Deep inside a hollow motor rotor, a ball screw nut must be clamped against its shoulder, while a 12 mm air fitting on the screw shaft comes in through the same bore and strikes an end stop on the nut. With the nut's outer face as z = 0, the rotor's bore is 18 mm as far as z = 33.9 and has an M20 × 1 thread from z = 35.9 to its end at z = 40.5; the stop is a rubbery buffer, 14 mm across, under a steel washer, 16.1 mm across, whose struck face is at z = 9.5, and it must be guided, kept from falling out, and left free to sink 3 mm and bulge. The nut pushes outwards with up to 50 N, everything turns at 3,000 rpm, the clamp must come out at the bench for a new buffer, and 800 are made a year.

The thread is 36 mm away from the nut, so the clamp becomes a sleeve 40.5 mm long, flush with the rotor's end. It is turned from free-cutting steel 11SMnPb30 and blackened.

Its nose is 17.9 mm in diameter, a sliding fit in the 18 mm bore. Around the stop it is recessed to 16.2 mm, which guides the washer with 0.1 mm of play and gives the buffer 1.1 mm all round to bulge into. That leaves a rim 0.85 mm thick, chamfered to 0.65 mm where it meets the nut, enough for 50 N.

Beyond z = 9.5 the bore narrows to 13.2 mm. The step keeps the washer in, and the rest of the sleeve is a smooth tunnel that clears the air fitting by 0.6 mm all round.

The M20 × 1 thread is 4.3 mm long. A slot 3 mm wide and 1.2 mm deep across the end takes the driver, as no tool fits around the sleeve inside the rotor. Removable thread locker keeps the sleeve from working loose as the rotor starts, stops and reverses, and still lets it out at the bench.

The part in FreeCAD (millimetres):

```python
"""Clamp sleeve."""

import FreeCAD as App
import Part
from FreeCAD import Vector

EDGE = 0.3
ROTOR_END = 86.5
CLAMP_THREAD = 20
CLAMP_BORE, CLAMP_THREAD_L, CLAMP_SLOT_W, CLAMP_SLOT = 13.2, 4.6, 3, 1.2
BUFFER_L = 8
WASHER_OD = 16.1
WASHER_T = 1.5
WASHER_PLAY = 0.1
STOP_L = BUFFER_L + WASHER_T
SHAFT_REAR = -114
STROKE, RETRACT = 100, 41.5  # the shaft's whole travel, and the part of it outwards from where SHAFT_REAR is taken
NUT_D = 18
SCREW_NUT_END = -SHAFT_REAR - (STROKE - RETRACT) - STOP_L


def chamfered(corners):
    """Points (diameter, z) of a profile whose corners are (diameter, z) or (diameter, z, chamfer)."""
    points = []
    for k, (d, z, *size) in enumerate(corners):
        for other in (corners[k - 1], corners[(k + 1) % len(corners)]) if size else ():
            way = Vector((other[0] - d) / 2, other[1] - z, 0).normalize() * size[0]
            points.append((d + 2 * way.x, z + way.y))
        if not size:
            points.append((d, z))
    return points


def section(*corners):
    """Half section of a round feature, to be revolved about z."""
    points = [Vector(d / 2, 0, z) for d, z in chamfered(corners)]
    return Part.Face(Part.makePolygon(points + points[:1]))


def clamp_profile(length):
    """The rim bears on the nut. The recess guides the stop washer, and gives the buffer room to bulge."""
    nose, thread, recess = NUT_D - 0.1, length - CLAMP_THREAD_L + 0.3, WASHER_OD + WASHER_PLAY
    return [(recess, 0), (nose, 0, 0.2), (nose, thread), (CLAMP_THREAD, thread, 0.6), (CLAMP_THREAD, length, 0.6),
            (CLAMP_BORE, length, EDGE), (CLAMP_BORE, STOP_L), (recess, STOP_L)]


length = ROTOR_END - SCREW_NUT_END

ring = section(*clamp_profile(length)).revolve(Vector(0, 0, 0), Vector(0, 0, 1), 360)
slot = Part.makeBox(2 * CLAMP_THREAD, CLAMP_SLOT_W, CLAMP_SLOT,
                    Vector(-CLAMP_THREAD, -CLAMP_SLOT_W / 2, length - CLAMP_SLOT))

result = ring.cut(slot)
Part.show(result)
```
